- Carries a large belt wheel at one end and a small pulley at the other, as one stage of a robot's belt reduction.
- Datum: the outer face of the bearing next to the wheel, z = 0, positive toward the wheel.
- Bearings: two of 10 × 22 × 6 mm, at z = 0 to −6 and −18 to −24. The inner rings turn with the part.
- Wheel: a 5 mm web with a 10 mm bore and six M3 clearance holes on a 20 mm circle; its inner face lies at z = 10.
- Pulley: 8 mm bore, from z = −26.5 to −46, belt at z = −33. Its hub is cross-drilled 3 mm at z = −42.75.
- A 2.5 mm spacer ring fills the space between bearing and pulley.
- Load: 1.8 N m peak, reversing; 200 N of belt pull at the pulley.
- Clean room, no plating that can flake.
- 300 a year, two in each robot.

Reversing torque of this size rules out a set screw on the small pulley, so a 3 mm spring pin crosses shaft and hub. At 1.8 N m it takes 1.8 / 0.008 = 225 N on each side.

The shaft is 303 stainless, turned from bar and passivated, which needs no plating. The 10 mm journal is finished to k5, 0.001 to 0.007 mm over, for a light press in both bearings; the program draws it 0.01 mm over to show the press, and that is not the size to make. It ends at z = −26, 0.5 mm short of the pulley, so the pulley meets the spacer and not the step. There the 8 mm tail starts: 200 N at 7 mm gives 1,400 / 50 = 28 MPa.

A 13 mm collar, small enough to touch only the inner ring, leads to a flange 27 mm across and 6 thick. The wheel centres on a 10 mm spigot and is held by six M3 screws in the flange, so torque passes at 10 mm radius instead of at the bore.

CAD program (CadQuery, mm):

```python
"""Reduction shaft."""

import cadquery as cq

RING_PRESS = 0.01

B6900 = (10, 22, 6)  # bore, outside, width
BEARING_BORE = B6900[0]
BEARING_JOURNAL = BEARING_BORE + RING_PRESS
LEAD_IN = 0.5
PLATE_Z = 112
PLATE_T = 10
PLATE_TOP = PLATE_Z + PLATE_T
UPPER_BELT_Z = 145
HUB_H = 14
SHAFT_END_D = 8
SHAFT_FLANGE = (27, 6)
SHAFT_PCD = 20
CROSS_PIN, STOCK_HUB = (3, 16), 6.5  # a pin crosses the middle of a stock pulley's hub
WHEEL_W, WHEEL_WEB, SPACER = 12, 5, (13, 2.5)

JOURNAL = PLATE_T + HUB_H
WHEEL_FACE = UPPER_BELT_Z + WHEEL_W / 2 - WHEEL_WEB - PLATE_TOP - HUB_H
SHAFT_TAIL = -JOURNAL - 22
SHAFT_TOP = WHEEL_FACE + WHEEL_WEB

# The turned section, as points (radius, z)
REDUCTION_PROFILE = [
    (0, SHAFT_TAIL),
    (SHAFT_END_D / 2 - LEAD_IN, SHAFT_TAIL),
    (SHAFT_END_D / 2, SHAFT_TAIL + LEAD_IN),
    (SHAFT_END_D / 2, -JOURNAL - 2),
    (BEARING_JOURNAL / 2 - LEAD_IN, -JOURNAL - 2),
    (BEARING_JOURNAL / 2, -JOURNAL - 2 + LEAD_IN),
    (BEARING_JOURNAL / 2, 0),
    (SPACER[0] / 2, 0),
    (SPACER[0] / 2, WHEEL_FACE - SHAFT_FLANGE[1]),
    (SHAFT_FLANGE[0] / 2, WHEEL_FACE - SHAFT_FLANGE[1]),
    (SHAFT_FLANGE[0] / 2, WHEEL_FACE - LEAD_IN),
    (SHAFT_FLANGE[0] / 2 - LEAD_IN, WHEEL_FACE),
    (BEARING_BORE / 2, WHEEL_FACE),
    (BEARING_BORE / 2, SHAFT_TOP - LEAD_IN),
    (BEARING_BORE / 2 - LEAD_IN, SHAFT_TOP),
    (0, SHAFT_TOP),
]

# Tapped M3 through the flange, for the wheel
wheel_holes = (
    cq.Workplane("XY", origin=(0, 0, WHEEL_FACE - SHAFT_FLANGE[1] - 0.5))
    .polarArray(SHAFT_PCD / 2, 0, 360, 6)
    .circle(3 / 2)
    .extrude(SHAFT_FLANGE[1] + 1)
)

# For a spring pin, across the shaft
pin_hole = (
    cq.Workplane("YZ", origin=(0, 0, SHAFT_TAIL + STOCK_HUB / 2))
    .circle(CROSS_PIN[0] / 2)
    .extrude(SHAFT_END_D, both=True)
)

shaft = (
    cq.Workplane("XZ")
    .polyline(REDUCTION_PROFILE)
    .close()
    .revolve(360, (0, 0), (0, 1))
    .cut(wheel_holes)
    .cut(pin_hole)
)

result = shaft
```
